The hub carries a cooker's stirring shaft and lines up all that surrounds it. Let z run back from the stirring disc's face, along the shaft.

- Bearings: two 6000 (10 × 26 × 8), side by side from z 17.5 to 33.5. The shaft's 15 mm head turns behind them, to z 45.5.
- Arm plate: front at z 43, 5 thick, hole 25.15. The motor's own pilot fills that hole from z 46. Motor screws: four M4 on a 35 circle at 45°, put in from the front.
- Fixed gear: rests on the hub at z 17.5, bore 42.1; four M3 on a 35 circle at 0°. Four 7.4 mm holes in it let the motor screws' heads through.
- Gear housing: bore 42.1, back face at z 29; M3 at radius 24, at 30°, 150° and 270°.
- Arm skins close on a 56 mm diameter, with an M3 from each side at z 36.

Load: 65 N sideways, 129 mm ahead of the bearings' middle. 3,000 yearly.

Gear, housing, bearings and motor must share one axis, so I turn the hub from 6061-T6 bar. The 42 mm nose, which centres gear and housing, and the bearing seat are cut in one chucking. The 25 mm pilot for the plate follows in a second.

The side load is 65 × 129 = 8.4 N m, and the bearing centres are only 8 mm apart, so each pushes on its seat with about 1,050 N. Over 26 × 8 mm that is 5 MPa. The seat is 25.99 mm, a light press, and 16 mm deep to a shoulder with a 20 mm bore, which clears the shaft's head.

At z 29 the nose steps out to 56 mm. The step is the housing's stop and has room for its three threads. The pilot ends at z 45.5, half a millimetre short of the motor's.

The motor screws pass right through the hub, so they clamp hub, plate and motor together and come out from the front.

CAD program (build123d, mm):

```python
"""Head hub."""

import math
from build123d import *

REACH = 192
FACE_Y = -18  # the stirring disc's face, from the arm's hinge axis; z runs back from it
PLATE_Y = 25
SHELL_SCREWS = [(14, -5), (18, REACH)]
CASE_Z = (6.5, 29)
CASE_SCREW_R, CASE_SCREW_TURNS = 24, (30, 150, 270)
HUB_Z, HUB_NOSE, HUB_D, PILOT_D = (17.5, PLATE_Y - FACE_Y), 42, 56, 25
MOTOR_PCD = 35
TIGHT = 0.02  # press fit in metal, on the diameter; this bearing seat takes half of it
CLEAR = {3: 3.4, 4: 4.5, 5: 5.5, 6: 6.6, 8: 9}
PITCH = {3: 0.5, 4: 0.7, 5: 0.8, 6: 1, 8: 1.25}
BASE = (Align.CENTER, Align.CENTER, Align.MIN)
CUT = Mode.SUBTRACT
X = Vector(1, 0, 0)
Z = Vector(0, 0, 1)


def sin(angle):
    return math.sin(math.radians(angle))


def cos(angle):
    return math.cos(math.radians(angle))


def tan(angle):
    return math.tan(math.radians(angle))


def polar(r, angle):
    return r * cos(angle), r * sin(angle)


def around(r, count, start=0):
    return [polar(r, start + 360 * k / count) for k in range(count)]


def corner(before, at, after, r):
    """Start, middle and end of the arc that rounds a corner."""
    a, b = (before - at).normalized(), (after - at).normalized()
    half = a.get_angle(b) / 2
    return at + a * (r / tan(half)), at + (a + b).normalized() * (r / sin(half) - r), at + b * (r / tan(half))


def outline(points, plane=Plane.XY):
    """A closed sketch through (u, v) or (u, v, corner radius)."""
    at = [Vector(p[0], p[1]) for p in points]
    corners = [corner(at[k - 1], at[k], at[(k + 1) % len(at)], p[2]) if len(p) > 2 and p[2] else (at[k],) for k, p in enumerate(points)]
    edges = []
    for this, following in zip(corners, corners[1:] + corners[:1]):
        if len(this) == 3:
            edges.append(Edge.make_three_point_arc(*this))
        if (following[0] - this[-1]).length > 1e-6:
            edges.append(Edge.make_line(this[-1], following[0]))
    return plane * Face(Wire(edges))


def turned(points, mode=Mode.ADD):
    """Revolves (radius, z) or (radius, z, corner radius) about Z."""
    return revolve(outline(points, Plane.XZ), Axis.Z, mode=mode)


def rod(d, z0, z1, at=((0, 0),), mode=Mode.ADD, on=Plane.XY, end_d=None):
    """Round bosses or holes from z0 to z1 of a plane; end_d gives them draft."""
    with Locations(*[on.location * Pos(x, y, z0) for x, y in at]):
        if end_d:
            return Cone(d / 2, end_d / 2, z1 - z0, align=BASE, mode=mode)
        return Cylinder(d / 2, z1 - z0, align=BASE, mode=mode)


def tapped(d, thread, depth, places):
    """Blind tapped holes that run down each place's z."""
    core = (d - PITCH[d]) / 2
    section = outline([(0, 0), (d / 2, 0), (d / 2, -thread), (core, -thread), (core, -depth), (0, -depth - core * tan(31))], Plane.XZ)
    with Locations(*places):
        add(Solid.revolve(section, 360, Axis.Z), mode=CUT)


def facing(origin, z_dir, x_dir=None):
    return Plane(origin=origin, z_dir=z_dir, x_dir=x_dir).location


MOTOR_SCREWS, SUN_SCREWS = around(MOTOR_PCD / 2, 4, 45), around(MOTOR_PCD / 2, 4)
CASE_SCREWS = [polar(CASE_SCREW_R, a) for a in CASE_SCREW_TURNS]
SHAFT_HEAD = (HUB_Z[0] + 16, HUB_Z[1] + 2.5)
HUB_SIDE_Z = SHELL_SCREWS[1][0] - FACE_Y
M3_DEEP = (7.5, 9.5)
HUB_SEAT = 26 - TIGHT / 2
HUB_OUTSIDE = [(HUB_NOSE / 2 - 0.5, HUB_Z[0]), (HUB_NOSE / 2, HUB_Z[0] + 0.5), (HUB_NOSE / 2, CASE_Z[1]), (HUB_D / 2 - 0.5, CASE_Z[1]), (HUB_D / 2, CASE_Z[1] + 0.5),
               (HUB_D / 2, HUB_Z[1] - 0.5), (HUB_D / 2 - 0.5, HUB_Z[1]), (PILOT_D / 2, HUB_Z[1]), (PILOT_D / 2, SHAFT_HEAD[1] - 0.5), (PILOT_D / 2 - 0.5, SHAFT_HEAD[1])]
HUB_INSIDE = [(13.5, HUB_Z[0]), (HUB_SEAT / 2, HUB_Z[0] + 0.5), (HUB_SEAT / 2, SHAFT_HEAD[0]), (10, SHAFT_HEAD[0]), (10, SHAFT_HEAD[1])]  # seat of two 6000 bearings

with BuildPart() as hub:
    turned(HUB_OUTSIDE + HUB_INSIDE[::-1])
    rod(CLEAR[4], *HUB_Z, MOTOR_SCREWS, CUT)
    tapped(3, *M3_DEEP, [facing((*at, HUB_Z[0]), -Z) for at in SUN_SCREWS] + [facing((*at, CASE_Z[1]), -Z) for at in CASE_SCREWS]
           + [facing((side * HUB_D / 2, 0, HUB_SIDE_Z), X * side) for side in (-1, 1)])

result = hub.part
```
